Corner of a welded, wheeled base, carrying two slanting legs. Datum: middle of the outer edge, on the underside; x along that edge, y inward, z up.

- Each leg's universal joint centres at (±57, 52.6, 118.2), 36 mm above its mounting face. Legs rise 47° to 58° in plain lifting, heading inward at 62° to x, away from each other. The joint bends 45° each way.
- Joint foot: 65 mm flange, 30 mm spigot 2 mm high, four M5 screws on 52 mm, and midway between two a 4 mm pin, 3 mm proud at 26 mm radius. The pin lies on the side the leg leans to, at 65° to x.
- Caster below: four M8, 80 × 60 mm, centred at y = 48.
- Floor studs: two M12 at (±68, 74).
- Rails 25 mm high are welded to both flanks at 30°, needing 50 mm each, and a 25 mm spoke to the inner face.
- Load: 7.5 kN along a leg.
- 180 a year.

Two sloping seats, threads from below and welds on three sides call for a solid block. I mill it from S235, which welds well; its weight also steadies the base.

On a level seat a leg at 47° would bend its joint by 43°, nearly all it has. I tilt each seat by 30° along the leg's lean, so the bend is 13° at the lowest angle and about 2° at the steepest. That puts the seat centres at (±48, 37, 87).

The block is 170 × 97 × 111 mm. Its outer corners are bevelled over the first 47 mm in line with the rails, and the 50 mm left on each flank takes a rail's mitred end.

Each seat has a 30 mm recess 2.5 mm deep, so the flange seats before the spigot, four M5 threads 12 mm deep and a 4.2 mm hole for the pin. The M8 threads are 16 mm deep and the M12 ones 20 mm.

The model, in OpenSCAD:

```openscad
// Lower pad.

$fn = 96;

PITCH = [[3, 0.5], [4, 0.7], [5, 0.8], [6, 1], [8, 1.25], [10, 1.5], [12, 1.75]];
LEAD_IN = 0.5;
BASE_NOSE = 116;
PAD_W = 170;
PAD_D = 97;
PAD_H = 111;
SEAT_TILT = 30;  // each seat, from level
LOW_SEAT = [48, 37, 87];  // on the lower pad: across, in from the nose, up
SEAT_TURN = 4;  // each base yoke, from its facet's fall line
// standard castor plate
CASTER_IN = 48;
CASTER_HOLES = [80, 60];
CASTER_TAP = 16;
// two M12 under each pad take a site's anchor studs, clear of the caster's swing
ANCHOR_AT = [68, 74];
ANCHOR_TAP = 20;
PAD_CORNER = (PAD_W - BASE_NOSE) / 2 * tan(60);  // where the pad leaves the long side
YOKE_PCD = 52;
SPIGOT_D = 30;
RECESS_H = 2.5;
CLOCK_PROUD = 3;
CLOCK_HOLE = 4.2;
PAD_BOLTS = [for (k = [0:3]) 45 + 90 * k];
PAD_TAP = 12;
eps = 0.01;

module hole(diameter, depth) {
    translate([0, 0, -depth])
        cylinder(h = depth + eps, d = diameter);
}

// Blind tapped hole; the drill goes three pitches deeper.
module tapped(size, depth) {
    pitch = lookup(size, PITCH);
    hole(size, depth);
    hole(size - pitch, depth + 3 * pitch);
}

module seat_bore(diameter, depth, lead_in = LEAD_IN) {
    hole(diameter, depth);
    translate([0, 0, -lead_in])
        cylinder(h = lead_in + eps, r1 = diameter / 2, r2 = diameter / 2 + lead_in + eps);
}

CLOCK_AT = [YOKE_PCD / 2, 0];

// A yoke's seat on the lower pad: it falls along the base's long side.
module low_seat(side) {
    translate([side * LOW_SEAT[0], LOW_SEAT[1], LOW_SEAT[2]])
        rotate([0, 0, -side * 30])
            rotate([-SEAT_TILT, 0, 0])
                rotate([0, 0, 90 + side * SEAT_TURN])
                    children();
}

// Everything above a seat's plane.
module above_seat() {
    reach = 2 * PAD_W;
    translate([-reach, -reach, 0])
        cube([2 * reach, 2 * reach, reach]);
}

module seat_holes() {
    seat_bore(SPIGOT_D, RECESS_H);
    for (a = PAD_BOLTS)
        translate([YOKE_PCD / 2 * cos(a), YOKE_PCD / 2 * sin(a), 0])
            tapped(5, PAD_TAP);
    translate(CLOCK_AT)
        hole(CLOCK_HOLE, CLOCK_PROUD + 1);
}

PAD_OUTLINE = [
    [BASE_NOSE / 2, 0],
    [PAD_W / 2, PAD_CORNER],
    [PAD_W / 2, PAD_D],
    [-PAD_W / 2, PAD_D],
    [-PAD_W / 2, PAD_CORNER],
    [-BASE_NOSE / 2, 0]
];

module pad() {
    difference() {
        linear_extrude(height = PAD_H)
            polygon(PAD_OUTLINE);

        for (side = [1, -1])
            low_seat(side) {
                above_seat();
                seat_holes();
            }

        // caster screws, from below
        for (i = [-1, 1], j = [-1, 1])
            translate([i * CASTER_HOLES[0] / 2, CASTER_IN + j * CASTER_HOLES[1] / 2, 0])
                rotate([180, 0, 0])
                    tapped(8, CASTER_TAP);

        // anchor studs, from below
        for (side = [1, -1])
            translate([side * ANCHOR_AT[0], ANCHOR_AT[1], 0])
                rotate([180, 0, 0])
                    tapped(12, ANCHOR_TAP);
    }
}

pad();
```
